A motor's rotor has to turn its encoder shaft without play, though the two may sit 0.3 mm out of line. On the rotor is a hub, 26 mm outside with a 16 mm bore, whose face has two opposite radial slots, 3 mm deep, one 5 mm and one 4 mm wide. On the encoder's 8 mm shaft is a 3 mm blade, at right angles to the slots and 1 mm off centre; its root is 4 mm from the hub's face. The part between them, 2,500 a year, must go in one way only. The encoder asks 9 N mm, at up to 3,000 rpm and near a warm motor.

Two slides at right angles take up the misalignment, so this is a cross: tongues for the hub's slots on one face, and a slot for the blade. Tongues of 5 and 4 mm and the slot's 1 mm offset allow one position only.

Sliding fits have play, which the encoder would read as an angle. So each tongue has a moulded spring finger, and a beaded lip, 0.8 mm thick, presses the blade on its rigid flank. Each grips by 0.1 mm, for an estimated 5.5 N. On the blade's 4 mm half width that resists 22 N mm at rest before a flank lifts, against 9 asked.

Turning out of line asks more. For half of each turn the blade pushes the cross along the hub's slots through the lip, against the drag of four contacts of 5.5 N. Dry, at a friction of about 0.3, that is 6.6 N, more than the lip's 5.5 N, so the blade's flank would lift and the encoder would read the play. The cross must not run dry, so the hub's slots and the blade get a plastic-safe grease at assembly, in a thin film, as more would be flung off at 3,000 rpm. At a friction of 0.1 the drag is 2.2 N, and the 3.3 N left resists 13 N mm, against 9 asked.

The body is 3 mm thick and 24 mm across, with 0.5 mm free at each face. Stops inside the hub's bore limit the slide to about 0.5 mm each way. Glass-filled PPS keeps its spring in the warmth, and moulding forms fingers and lip in one shot.

CAD program (build123d, mm):

```python
"""Coupling cross. Two tongues slide in the hub's slots, and the encoder shaft's blade across them. A finger on each tongue and a beaded lip beside the blade
press with 5.5 N each, and keep the rigid flanks in touch up to 22 N mm at rest, and 13 when turning out of line with greased slides; the encoder asks 9.
They are drawn unsprung. The hub's slots and the blade are greased at assembly. z = 0 is the body's face toward the hub, 0.5 mm off the hub's own face, and z points into the hub."""

from build123d import *

TONGUE_L = 3
CROSS_D = 24
CROSS_T = 3
BLADE_W = 3
TONGUES, BLADE_OFF = ((1, 5), (-1, 4)), 1  # side and width of each tongue; with the blade off centre, the coupling mates one way only
TONGUE_FROM, TONGUE_TO, TONGUE_STOP = 5, 11.5, (6.4, -4)  # the stops lie in the hub's bore, and let the cross slide 0.5 each way
LIP_T, LIP_SLIT, LIP_GRIP, LIP_L, LIP_BEAD, FINGER_L, FINGER_LEAN = 0.8, 0.8, 0.1, 18, 0.25, 5.5, 0.4  # the cross's springs


def outline(points, plane=Plane.XY):
    """A closed outline through (x, y) or (x, y, corner)."""
    with BuildSketch(plane) as sketch:
        turn = sum(a[0] * b[1] - a[1] * b[0] for a, b in zip(points, points[1:] + points[:1]))
        Polygon(*[p[:2] for p in (points if turn > 0 else points[::-1])], align=None)
        for x, y, corner in (p for p in points if len(p) > 2):
            vertex = sketch.vertices().sort_by_distance((x, y))[0]
            fillet(vertex, corner) if corner > 0 else chamfer(vertex, -corner)
    return sketch.sketch


root, lip = TONGUE_TO - FINGER_L, BLADE_OFF + BLADE_W / 2 - LIP_GRIP + LIP_BEAD
finger = lambda x, width: width / 2 + LIP_GRIP - FINGER_LEAN * (TONGUE_TO - x) / FINGER_L
with BuildPart() as cross:
    with BuildSketch():
        Circle(CROSS_D / 2)
        with Locations((lip, 0)):
            RectangleRounded(BLADE_W - LIP_GRIP + LIP_BEAD, LIP_L, 0.5, align=(Align.MAX, Align.CENTER), mode=Mode.SUBTRACT)
        with Locations((lip - LIP_BEAD, 0)):
            Circle(LIP_T, align=(Align.MIN, Align.CENTER))
        with Locations((lip + LIP_T + LIP_SLIT / 2, 0)):
            SlotOverall(LIP_L, LIP_SLIT, rotation=90, mode=Mode.SUBTRACT)
    extrude(amount=-CROSS_T)
    for side, width in TONGUES:
        tongue = [(TONGUE_FROM, TONGUE_STOP[1]), TONGUE_STOP, (TONGUE_STOP[0], -width / 2), (TONGUE_TO, -width / 2),
                  (TONGUE_TO, finger(TONGUE_TO, width)), (TONGUE_FROM, finger(TONGUE_FROM, width))]
        extrude(outline([(side * x, y) for x, y in tongue]), TONGUE_L - 0.3)
        for edge in (0, -LIP_T - LIP_SLIT):
            slit = [(root, 0), (CROSS_D, 0), (CROSS_D, LIP_SLIT), (root, LIP_SLIT)]
            extrude(outline([(side * x, finger(x, width) + edge + y) for x, y in slit]), CROSS_T, both=True, mode=Mode.SUBTRACT)

result = cross.part
```
